The guard round an underwater vehicle's propeller is a stainless ring on three stainless struts, and this part is its foot on the thruster's housing. From the shoulder where the housing's Ø77 skin ends, a seat of Ø64.96 runs aft for 17 mm, with three screw dimples 2 mm deep at 6 mm, 85°, 205° and 325° from the top toward port, and an oil plug at the top at 10.5 mm that must stay in reach; the struts, 8 mm wide, meet this part from 2 to 15 mm, 60° from the dimples. A line caught in the guard can pull aft with the propeller's full 100 N, in seawater. The housing is of painted aluminium and carries a zinc anode. The guard comes off for service, and 50 a year are made.

Struts and ring are stainless, so a collar of 316 can be welded to them and needs no paint. In seawater, though, bare stainless corrodes the aluminium that it touches: the housing relies on its zinc anode, and the seat and the screws take jointing paste. It is turned from tube as a cone, Ø82 in front and Ø72 behind, which carries the thruster's taper on aft, 2.4 mm proud of its skin.

The front is thick for a reason. At 6 mm from the shoulder the wall is 6.7 mm, which gives three M4 set screws, 8 mm long, about eight turns each. Their ends sit in the housing's dimples, so a 100 N pull is held by metal, 33 N a screw, and not by friction. A Ø8.5 hole at the top reaches the oil plug with the guard in place.

Welding three struts draws the bore in. I leave it small at first and bore it to 65 mm in the finished guard, so it slides onto its seat with 0.04 mm of play. Its rims are chamfered by 0.5 mm.

The model, in CadQuery:

```python
"""Guard collar. X runs aft on the thruster's axis, with the housing's shoulder at X = 66; Z is up and port is -Y."""

import cadquery as cq

EDGE = 0.5  # broken edges and lead-ins
OIL_PORT_X = 76.5
OIL_PORT_ANGLE = 0
OIL_SEAT_D = 8.5
COLLAR_X, COLLAR_L, COLLAR_BORE_R, COLLAR_FRONT_R, COLLAR_BACK_R = 66, 17, 32.5, 41, 36
COLLAR_SCREW_X = 72
STRUT_ANGLES = (25, 145, 265)
COLLAR_ANGLES = [a + 60 for a in STRUT_ANGLES]


def drill(x, r, angle, d, depth):
    """A cylinder running inward from radius r, at an angle round the X axis."""
    return (
        cq.Workplane("XY", origin=(x, 0, r))
        .circle(d / 2)
        .extrude(-depth)
        .rotate((0, 0, 0), (1, 0, 0), angle)
    )


def collar_r(x):
    return COLLAR_FRONT_R + (COLLAR_BACK_R - COLLAR_FRONT_R) * (x - COLLAR_X) / COLLAR_L


end = COLLAR_X + COLLAR_L
collar = (
    cq.Workplane("XY")
    .polyline([
        (COLLAR_X, COLLAR_BORE_R + EDGE),
        (COLLAR_X, COLLAR_FRONT_R - EDGE),
        (COLLAR_X + EDGE, collar_r(COLLAR_X + EDGE)),
        (end - EDGE, collar_r(end - EDGE)),
        (end, COLLAR_BACK_R - EDGE),
        (end, COLLAR_BORE_R + EDGE),
        (end - EDGE, COLLAR_BORE_R),
        (COLLAR_X + EDGE, COLLAR_BORE_R),
    ])
    .close()
    .revolve(360, (0, 0, 0), (1, 0, 0))
)
for angle in COLLAR_ANGLES:
    collar = collar.cut(drill(COLLAR_SCREW_X, COLLAR_FRONT_R, angle, 4, 10))
collar = collar.cut(drill(OIL_PORT_X, COLLAR_FRONT_R, OIL_PORT_ANGLE, OIL_SEAT_D, 10))  # reaches the oil plug

result = collar
```
